This is the base of a 39 g indoor toy quadcopter. Datum: floor level on the centre axis, z up, in mm.

- Motors: four, 6 x 15, axes (±23, ±23), tops z 24.2, leads from below.
- Blades: 36 across, lowest z 27; guard from below.
- Cage: 110 rim, joint z 32.3. Eight 1.3 sockets on radius 53.4, paired 7.2 apart on x and y; four 1.4 screws on the diagonals.
- Cover: seat z 21.2; 1.4 screws on the diagonals, radius 24.5.
- Board: 29 square, underside z 19.3, 1.5 holes at ±(11.8, 5.8).
- Cell: 17 x 27 x 8.5, below the board on 0.5 tape.
- Infrared: 5.5 tubes along x at z 25.3, from x ±43.7 to ±53.2; 3.6 lens, 2.5 long, at (-12, 0); downward tube at (12, -4.2).
- Plug: from -y, z 15.3, grip 7.5. Switch knob: +y, z 17.
- Survive 1.5 m falls.
- 200,000 a year.

Nearly every neighbour is located from this piece, so I make it as one injection moulding in ABS. The tub, pods and lead ducts open upward. Only the plug hole and two emitter holes need slides.

Each pod's bore is 5.92 mm at the ledge and opens by 0.7 degrees a side. The 6 mm motor therefore slides in freely and wedges over its last 3.3 mm. Pin feet under the pods keep the lens off the floor.

Eight spokes, 3.2 mm wide, sweep up to the rim outside the blades. Three of the straight ones are shallow channels of about 4.1 mm². Three narrow rings guard the blades from below and leave most of the airflow open.

An 8 mm passage lets the plug's grip reach the tub. The front spoke arches over it, with 1.3 mm left above.

Two pillars with 1.4 mm pins locate the board. Ribs leave the cell 0.5 mm each side. Pegs of 1.1 mm enter the cage's sockets.

The part in CadQuery (millimetres):

```python
"""Lower frame."""

import math
import cadquery as cq

WALL = 0.9
DRAFT = 1
PRESS = 0.08  # interference of the motors' seats
LEAD_IN = 0.3
ROTOR_PITCH = 46
ROTOR_R = ROTOR_PITCH / math.sqrt(2)
RIM_R = 55
JOINT_Z = 32.3
RIM_H, RIM_BORE_R, RIM_FOOT_R, RIM_LEAN = 2.2, 52.7, 53.6, 3
PEG_R = 53.4
PEG_D = 1.1
PEG_L = 2.2
PEG_PAIR = 7.2
STUB_W, STUB_H = 2.4, 1.5  # between the pegs; they meet the screws' bosses if the cage is put on 45 degrees out
WELL_D = 3.0
WELL_WALL = 1.05
WELL_LIP_Z = 26.3
BAND_DRAFT = 2
WEB_Z, DECK_Z = 18.4, 21.2
SWEEP_R = 40.8  # where the spokes begin to rise
SPOKE_W, SPOKE_T = 3.2, 1.6
SPOKE_DROP = 0.7  # the diagonal spokes are deeper by this
GUARD_RINGS = ((25.7, 0.9, 18.6, 20.2), (36, 0.9, 18.0, 21.0), (44.5, 1.1, 19.0, 20.8))  # radius, width, underside, top
TUB_R, TUB_Z, TUB_EDGE = 17, 2, 1.4
FLOOR_Z = TUB_Z + WALL
ARM_W, ARM_BLEND = 6.3, 9
POD_D = 7.8  # a full wall round the motor
POD_Z, POD_SHOULDER_Z, POD_DRAFT = 4.4, 8.6, 0.7
FOOT_D, FOOT_ROOT = 2.2, 0.6
LEDGE_D = 4.6  # room for the leads under the motor
DUCT_W, DUCT_REACH, DUCT_Z = 1.6, 3.9, 7  # for the motor leads
SCREW_R = 24.5  # the cover's screws
COLLAR_FOOT_D, COLLAR_TOP_D, COLLAR_H = 3.7, 2.6, 1.3  # round each of these screws; a motor lead wedges in on either side
EYE_D = 4  # in the floor, for the receiver and the down beam
VENT_D, VENT_PITCH, VENT_Y = 1.6, 3.2, 10.6
CELL_RIB_L, CELL_RIB_H, CELL_RIB_Y, CELL_PLAY = 3, 2.8, 9, 0.5
PILLAR_D, PIN_D, PIN_L = 2.2, 1.4, 1.8  # they carry and locate the board
KNOB_NOTCH_W, KNOB_NOTCH_Z, HOOD_Y = 5, 15.5, 19.9
PLUG_HOLE_D, PLUG_GRIP_D, ARCH_Z = 4.2, 8, 20.6  # the front spoke and the rings arch over the charging plug's grip
MOTOR_D, MOTOR_L, MOTOR_Z = 6, 15, 24.2
BOARD_Z = WEB_Z + WALL
BOARD_HOLES = ((-11.8, -5.8), (11.8, 5.8))
SOCKET_AXIS = 4
CELL_W = 17
SLEEVE_D = 5.5
SLEEVE_SEAT = 5.1
EYE_Z = 25.3
SADDLE_X, SEAT_X, SEAT_FOOT_X, SEAT_TOP_X = 47.5, 50.4, 52.0, 54.2
DOWN_EYE = (12, -4.2)
RECEIVER_EYE = (-12, 0)
CRAFT_SCREW = (1.4, 5, 2.7, 1.15)


def lean(height, angle=DRAFT):
    return height * math.tan(math.radians(angle))


def on_arm(bearing, along, across=0, z=0):
    """A point given along and across the arm that points to that bearing."""
    c, s = math.cos(math.radians(bearing)), math.sin(math.radians(bearing))
    return (along * c - across * s, along * s + across * c, z)


def around(body, count=4, start=0):
    """Copies of a body, evenly turned about the z axis."""
    turns = [cq.Location((0, 0, 0), (0, 0, 1), start + i * 360 / count) for i in range(count)]
    return cq.Workplane(obj=cq.Compound.makeCompound([body.val().moved(turn) for turn in turns]))


def cone(x, z, low_r, high_r, height):
    """An upright cone that stands at (x, 0, z)."""
    return cq.Workplane(obj=cq.Solid.makeCone(low_r, high_r, height, cq.Vector(x, 0, z), cq.Vector(0, 0, 1)))


def star(inset, z):
    """The body from z up to the deck: the tub, blended into four arms."""
    body = cq.Workplane("XY", origin=(0, 0, z)).circle(TUB_R - inset).extrude(DECK_Z - z)
    for bearing in (45, 135):
        arms = cq.Workplane("XY", origin=(0, 0, z)).rect(2 * ROTOR_R, ARM_W - 2 * inset).extrude(DECK_Z - z)
        body = body.union(arms.rotate((0, 0, 0), (0, 0, 1), bearing))
    return (
        body.edges("|Z")
        .filter(lambda e: math.hypot(e.Center().x, e.Center().y) < TUB_R + 1 and abs(e.Center().y) > 1)
        .fillet(ARM_BLEND + inset)
    )


def rays(width, count, start, r0, r1, z0, z1):
    """Radial bars from r0 to r1."""
    return (
        cq.Workplane("XY", origin=(0, 0, z0))
        .polarArray((r0 + r1) / 2, start, 360, count)
        .rect(r1 - r0, width)
        .extrude(z1 - z0)
    )


def peg(diameter, length):
    """A peg with its lead-in, standing on z = 0."""
    return cq.Workplane("XY").circle(diameter / 2).extrude(length).faces(">Z").edges().chamfer(LEAD_IN)


def peg_pairs():
    """Places of the paired pegs, over the four straight spokes."""
    along = math.sqrt(PEG_R ** 2 - (PEG_PAIR / 2) ** 2)
    return [on_arm(bearing, along, side * PEG_PAIR / 2, JOINT_Z) for bearing in range(0, 360, 90) for side in (1, -1)]


def dish(depth, drop=0):
    """The bowl that the spokes follow, that far above their undersides; inside them it ends at the rim's bore."""
    bottom, sweep = WEB_Z + depth - drop, SWEEP_R - drop
    radius = JOINT_Z - bottom
    bowl = (
        cq.Workplane("XZ")
        .moveTo(0, JOINT_Z)
        .lineTo(0, bottom)
        .lineTo(sweep, bottom)
        .threePointArc(
            (sweep + radius * math.sqrt(0.5), JOINT_Z - radius * math.sqrt(0.5)),
            (sweep + radius, JOINT_Z),
        )
        .close()
        .revolve()
    )
    if depth > WALL / 2:
        bowl = bowl.intersect(cone(0, 0, RIM_BORE_R - lean(JOINT_Z, RIM_LEAN), RIM_BORE_R, JOINT_Z))
    return bowl.rotate((0, 0, 0), (0, 0, 1), 22.5)


def spoke(start, drop=0):
    """The underside and flanks of a spoke that runs from that radius along +x and sweeps up to the rim."""
    return (
        rays(SPOKE_W, 1, 0, start, RIM_R, 0, JOINT_Z)
        .intersect(dish(0, drop))
        .edges()
        .filter(lambda e: abs(e.Center().y) > 1 and e.Center().x > start + 1 and e.Center().z < JOINT_Z - 1)
        .fillet(0.4)
    )


def spoke_grooves():
    """They make each straight spoke a shallow channel."""
    return rays(SPOKE_W - 2 * WALL, 4, 0, TUB_R - 2 * WALL, RIM_BORE_R - 1, 0, JOINT_Z).intersect(dish(WALL))


def well_wall():
    """The top of a diagonal spoke swells round the well of a screw."""
    r, depth = WELL_D / 2 + WELL_WALL + lean(JOINT_Z - WELL_LIP_Z + 3), JOINT_Z - WEB_Z
    return cone(PEG_R, WEB_Z, r - lean(depth), r, depth).intersect(dish(0.1, SPOKE_DROP))


def well_lip():
    """Closes the well on the inside, as high as the blades allow."""
    r = WELL_D / 2 + WELL_WALL - 0.03
    return cone(PEG_R, WELL_LIP_Z - 4, r - lean(4, 1.5), r, 4).intersect(dish(SPOKE_T - 0.2)) if False else cone(
        PEG_R, WELL_LIP_Z - 4, r, r - lean(4, 1.5), 4
    ).intersect(dish(SPOKE_T - 0.2))


def screw_well():
    """The driver's way up to a screw of the rim."""
    depth = JOINT_Z - RIM_H - WEB_Z
    return cone(PEG_R, WEB_Z, WELL_D / 2 + lean(depth), WELL_D / 2, depth)


def emitter_seat(hanger):
    """The ring for the emitter at +x, or the web by which it hangs from the rim."""
    r, rim_z = SLEEVE_D / 2 + WALL, JOINT_Z - RIM_H
    low = EYE_Z - r - 0.1
    section = cq.Workplane("YZ", origin=(SEAT_X, 0, EYE_Z))
    if hanger:
        height = JOINT_Z - WALL / 2 - EYE_Z
        foot = r - lean(height)
        section = section.polyline([(-foot, 0), (foot, 0), (r, height), (-r, height)]).close()
    else:
        section = section.circle(r)
    side = (
        cq.Workplane("XZ")
        .polyline([
            (SEAT_X, low),
            (SEAT_FOOT_X, low),
            (SEAT_TOP_X, rim_z + 0.1),
            (SEAT_TOP_X, JOINT_Z),
            (SEAT_X + lean(JOINT_Z - EYE_Z, 2), JOINT_Z),
            (SEAT_X, EYE_Z + 0.2),
        ])
        .close()
        .extrude(2 * r, both=True)
    )
    return section.extrude(RIM_R - SEAT_X).intersect(side)


def emitter_saddle():
    """The lower half of the ring at +x runs on inward, and joins the spoke where that has its full section."""
    r = SLEEVE_D / 2 + WALL
    half_ring = (
        cq.Workplane("YZ", origin=(SADDLE_X, 0, EYE_Z))
        .moveTo(-r, 0)
        .threePointArc((0, -r), (r, 0))
        .close()
        .extrude(SEAT_X - SADDLE_X)
    )
    return rays(SPOKE_W - 0.2, 1, 0, SADDLE_X, SEAT_X, WEB_Z, EYE_Z).intersect(dish(0.4)).union(half_ring)


def plug_arch():
    """Makes up on top of the front spoke what the plug's way takes from under it."""
    return rays(SPOKE_W, 1, 270, TUB_R - WALL / 2, RIM_BORE_R, WEB_Z, ARCH_Z).intersect(dish(WALL / 2))


def plug_way():
    """Room for the grip of a 2.0 x 0.6 barrel plug, from the tub's wall outward."""
    return (
        cq.Workplane("XZ", origin=(0, -(TUB_R + 0.1), BOARD_Z - SOCKET_AXIS))
        .circle(PLUG_GRIP_D / 2)
        .extrude(RIM_R - TUB_R)
    )


def board_pillar(x, y):
    """It stands on the tub's floor, tied to the wall, and its pin enters the board."""
    r, foot = math.hypot(x, y), FLOOR_Z - WALL / 2
    height = BOARD_Z - foot
    flare = lean(height, DRAFT / 2)
    return (
        cq.Workplane("YZ", origin=(r, 0, foot))
        .polyline([(-WALL / 2 - flare, 0), (WALL / 2 + flare, 0), (WALL / 2, height), (-WALL / 2, height)])
        .close()
        .extrude(TUB_R - r - 0.8 * WALL)
        .union(cone(r, foot, PILLAR_D / 2 + flare, PILLAR_D / 2, height))
        .union(peg(PIN_D, PIN_L).translate((r, 0, BOARD_Z)))
        .rotate((0, 0, 0), (0, 0, 1), math.degrees(math.atan2(y, x)))
    )


def tub(inset):
    r = TUB_R - inset
    return (
        cq.Workplane("XZ")
        .polyline([
            (0, TUB_Z + inset),
            (r - lean(WEB_Z - TUB_Z), TUB_Z + inset),
            (r, WEB_Z + inset),
            (0, WEB_Z + inset),
        ])
        .close()
        .revolve()
        .faces("<Z")
        .edges()
        .fillet(TUB_EDGE - inset)
        .rotate((0, 0, 0), (0, 0, 1), 45)
    )


def duct(inset, top):
    """The duct for the leads, on the inner side of the pod at +x."""
    bottom, width = DUCT_Z - WALL + inset, DUCT_W + 2 * (WALL - inset)
    return (
        cq.Workplane("XY", origin=(ROTOR_R - DUCT_REACH / 2, 0, bottom))
        .slot2D(DUCT_REACH + width, width)
        .extrude(top - bottom, taper=-POD_DRAFT)
    )


def pod():
    """A motor pod at +x, with its foot."""
    wall, foot = POD_D / 2, FOOT_D / 2
    outline = (
        cq.Workplane("XY")
        .moveTo(foot, POD_Z)
        .lineTo(foot - lean(POD_Z), 0)
        .lineTo(0, 0)
        .lineTo(0, DECK_Z)
        .lineTo(wall + lean(DECK_Z - POD_SHOULDER_Z, POD_DRAFT), DECK_Z)
        .lineTo(wall, POD_SHOULDER_Z)
        .tangentArcPoint((foot, POD_Z), relative=False)
        .close()
    )
    profile = (
        cq.Sketch()
        .face(outline.val())
        .vertices(cq.selectors.NearestToPointSelector((foot, POD_Z, 0)))
        .fillet(FOOT_ROOT)
        .reset()
        .vertices(cq.selectors.NearestToPointSelector((foot - lean(POD_Z), 0, 0)))
        .fillet(0.7)
        .reset()
    )
    body = cq.Workplane("XZ", origin=(ROTOR_R, 0, 0)).placeSketch(profile).revolve()
    return body.union(duct(0, WEB_Z + WALL / 2))


def pod_room():
    """Seat for a 6 mm coreless motor, which wedges in its lowest third, with the way of its leads. The cover's cup holds its top."""
    r, ledge, floor = MOTOR_D / 2, MOTOR_Z - MOTOR_L, POD_Z + 1.3
    grip = r - PRESS / 2
    mouth = grip + lean(DECK_Z - ledge, POD_DRAFT)
    profile = (
        cq.Sketch()
        .polygon([
            (0, floor),
            (LEDGE_D / 2, floor),
            (LEDGE_D / 2 + 0.1, ledge),
            (grip, ledge),
            (mouth, DECK_Z - LEAD_IN),
            (mouth + LEAD_IN, DECK_Z),
            (0, DECK_Z),
            (0, floor),
        ])
        .vertices(cq.selectors.NearestToPointSelector((LEDGE_D / 2, floor, 0)))
        .fillet(2)
        .reset()
    )
    room = cq.Workplane("XZ", origin=(ROTOR_R, 0, 0)).placeSketch(profile).revolve()
    return room.union(duct(WALL, DECK_Z))


def knob_notch():
    """The switch's knob comes down through this, and stands out of its lower end."""
    depth, height = HOOD_Y - TUB_R + 2, DECK_Z - KNOB_NOTCH_Z
    return (
        cq.Workplane("XY", origin=(0, HOOD_Y - depth / 2, KNOB_NOTCH_Z))
        .rect(KNOB_NOTCH_W, depth)
        .workplane(offset=height)
        .rect(KNOB_NOTCH_W + 2 * lean(height), depth + 2 * lean(height))
        .loft()
    )


def side_holes():
    """Start, way and diameter of the holes across the frame: two emitters and the charging plug."""
    return [((SADDLE_X - 0.5, 0, EYE_Z), (1, 0, 0), SLEEVE_SEAT), ((0.5 - SADDLE_X, 0, EYE_Z), (-1, 0, 0), SLEEVE_SEAT),
            ((0, 2 - TUB_R, BOARD_Z - SOCKET_AXIS), (0, -1, 0), PLUG_HOLE_D)]


def make_lower_frame():
    # rim and spokes
    low = JOINT_Z - RIM_H
    frame = (
        cq.Workplane("XZ")
        .polyline([
            (RIM_BORE_R - 0.5, JOINT_Z),
            (RIM_BORE_R - 0.5, JOINT_Z - WALL / 2),
            (RIM_FOOT_R, low),
            (RIM_R - lean(RIM_H, BAND_DRAFT), low),
            (RIM_R, JOINT_Z),
        ])
        .close()
        .revolve()
        .faces("<Z")
        .edges(cq.selectors.RadiusNthSelector(-1))
        .fillet(0.3)
    )
    frame = (
        frame.union(around(spoke(TUB_R - WALL)))
        .union(around(spoke(ROTOR_R, SPOKE_DROP), 4, 45))
        .union(around(well_wall(), 4, 45))
        .union(around(emitter_seat(hanger=True), 2))
        .cut(dish(SPOKE_T))
        .cut(spoke_grooves())
        .union(around(well_lip(), 4, 45))
        .cut(around(screw_well(), 4, 45))
    )
    rim_screws = cq.Workplane("XY", origin=(0, 0, JOINT_Z)).polarArray(PEG_R, 45, 360, 4)
    frame = (
        frame.union(rim_screws.circle(WELL_D / 2).extrude(-RIM_H))
        .union(around(emitter_seat(hanger=False), 2))
        .union(around(emitter_saddle(), 2))
        .union(plug_arch())
    )
    # guard rings under the blades
    for r, width, z0, z1 in GUARD_RINGS:
        section = cq.Sketch().rect(width, z1 - z0).vertices().fillet(0.3).reset()
        frame = frame.union(
            cq.Workplane("XZ", origin=(r, 0, (z0 + z1) / 2))
            .placeSketch(section)
            .revolve(360, (-r, 0, 0), (-r, 1, 0))
        )
    frame = frame.cut(plug_way())
    # body: arms, tub, pods, and a hood over the switch
    hood = (
        cq.Workplane("XY", origin=(0, HOOD_Y + WALL - 3, WEB_Z))
        .rect(KNOB_NOTCH_W + 2 * WALL + 0.2, 6)
        .extrude(DECK_Z - WEB_Z)
    )
    frame = (
        frame.union(star(0, WEB_Z).union(hood))
        .union(tub(0))
        .union(around(pod(), 4, 45))
        .cut(star(WALL, BOARD_Z))
        .cut(tub(WALL))
        .cut(around(pod_room(), 4, 45))
        .cut(knob_notch())
    )
    # floor: ribs beside the cell, pillars for the board, two eyes and vents
    frame = frame.union(
        cq.Workplane("XY", origin=(0, 0, FLOOR_Z))
        .rarray(CELL_W + 2 * CELL_PLAY + WALL, 2 * CELL_RIB_Y, 2, 2)
        .rect(WALL, CELL_RIB_L)
        .extrude(CELL_RIB_H)
    )
    for hole in BOARD_HOLES:
        frame = frame.union(board_pillar(*hole))
    eyes = (
        cq.Workplane("XY", origin=(0, 0, TUB_Z))
        .pushPoints([RECEIVER_EYE, DOWN_EYE])
        .circle(EYE_D / 2)
        .extrude(WALL)
    )
    vents = (
        cq.Workplane("XY", origin=(0, 0, TUB_Z))
        .rarray(VENT_PITCH, 2 * VENT_Y, 4, 2)
        .circle(VENT_D / 2)
        .extrude(WALL)
    )
    frame = frame.cut(eyes).cut(vents)
    # collars shut the cover's screws off from the motor leads, and keep its bosses above them
    frame = frame.union(around(cone(SCREW_R, BOARD_Z, COLLAR_FOOT_D / 2, COLLAR_TOP_D / 2, COLLAR_H), 4, 45))
    # holes for the cover's screws, the emitters and the plug
    frame = frame.cut(
        cq.Workplane("XY", origin=(0, 0, WEB_Z))
        .polarArray(SCREW_R, 45, 360, 4)
        .circle(CRAFT_SCREW[0] / 2 + 0.1)
        .extrude(WALL + COLLAR_H)
    )
    for start, way, d in side_holes():
        frame = frame.cut(cq.Workplane(obj=cq.Solid.makeCylinder(d / 2, 8, cq.Vector(*start), cq.Vector(*way))))
    # pegs that locate the cage, stubs that refuse it the wrong way round, and holes for its screws
    pin = peg(PEG_D, PEG_L).val()
    frame = frame.union(cq.Workplane("XY").pushPoints(peg_pairs()).eachpoint(lambda place: pin.moved(place)))
    frame = frame.union(rays(STUB_W, 4, 0, RIM_BORE_R + 0.1, RIM_BORE_R + 0.1 + WALL, JOINT_Z, JOINT_Z + STUB_H))
    return frame.cut(
        cq.Workplane("XY", origin=(0, 0, JOINT_Z))
        .polarArray(PEG_R, 45, 360, 4)
        .circle(CRAFT_SCREW[0] / 2 + 0.1)
        .extrude(-RIM_H)
    )


result = make_lower_frame()
```
